This is the core of a drive wheel, 150 mm in diameter and 40 wide when finished; an 8 mm elastic tread is moulded onto it later. It sits on a 20 mm axle against a shoulder, the datum. The axle ends 27 mm outward of the shoulder, with an M8 thread in its end. A 6 × 6 × 20 parallel key, centred 14 mm out, stands 2.5 mm above the shaft. An M8 screw with a 28 mm washer holds the wheel; washers and head are 13.5 mm high. A cover stands 58 mm out. The wheel carries up to 340 N and 14 Nm on mopped indoor floors. A year's need is 100.

The tread takes 8 mm, so the rim is 134 mm across and 40 wide. I turn it from 6061-T6, which is light and doesn't rust on a wet floor. The key decides whether aluminium is strong enough: 14 Nm at 10 mm radius is 1,400 N, on about 14 × 2.5 mm of straight flank, or 40 MPa. That is well within the alloy.

A dish 116 mm wide and 12 deep in the outer face leaves a web of 28 mm. The web stands 1 mm past the axle's end, so the washer clamps the hub and not the shaft. The dish also takes most of the screw's head; 1.5 mm stands out, far from the cover. The bore has a 0.5 mm lead-in on the shoulder side, the keyway is broached right through, and the dish's mouth is chamfered.

The rim needs a grip for the tread: 14 Nm at 67 mm radius is 210 N, which on a smooth rim can make the tread creep round, while side forces in turns push it off. So before the tread is moulded on, the rim gets a diamond knurl of 1.6 mm pitch across its width, whose crossed grooves hold the tread both ways. The knurl is cut, not rolled, so the rim stays 134 mm across. The model shows the rim plain; a note at its diameter calls for the knurl.

CAD program (CadQuery, mm):

```python
"""Wheel hub."""

import cadquery as cq

WHEEL_W = 40
RIM_D = 134  # over a diamond knurl of 1.6 pitch, cut across the full width before the tread is moulded on; not modelled
DISH_D = 116
DISH = 12
DISH_BREAK = 0.5
AXLE_D = 20
KEY = 6
KEY_RISE = 2.8
LEAD_IN = 0.5

hub = (
    cq.Workplane("XY")
    .circle(RIM_D / 2)
    .extrude(WHEEL_W)
    .faces(">Z")
    .workplane()
    .hole(DISH_D, DISH)
    .faces(">Z")
    .edges(cq.selectors.RadiusNthSelector(0))
    .chamfer(DISH_BREAK)
    .faces("<Z")
    .workplane()
    .hole(AXLE_D)
    .faces("<Z")
    .edges(cq.selectors.RadiusNthSelector(0))
    .chamfer(LEAD_IN)
)

reach = AXLE_D / 2 + KEY_RISE
keyway = (
    cq.Workplane("XY")
    .center(reach / 2, 0)
    .rect(reach, KEY + 0.02)
    .extrude(WHEEL_W)
)

result = hub.cut(keyway)
```
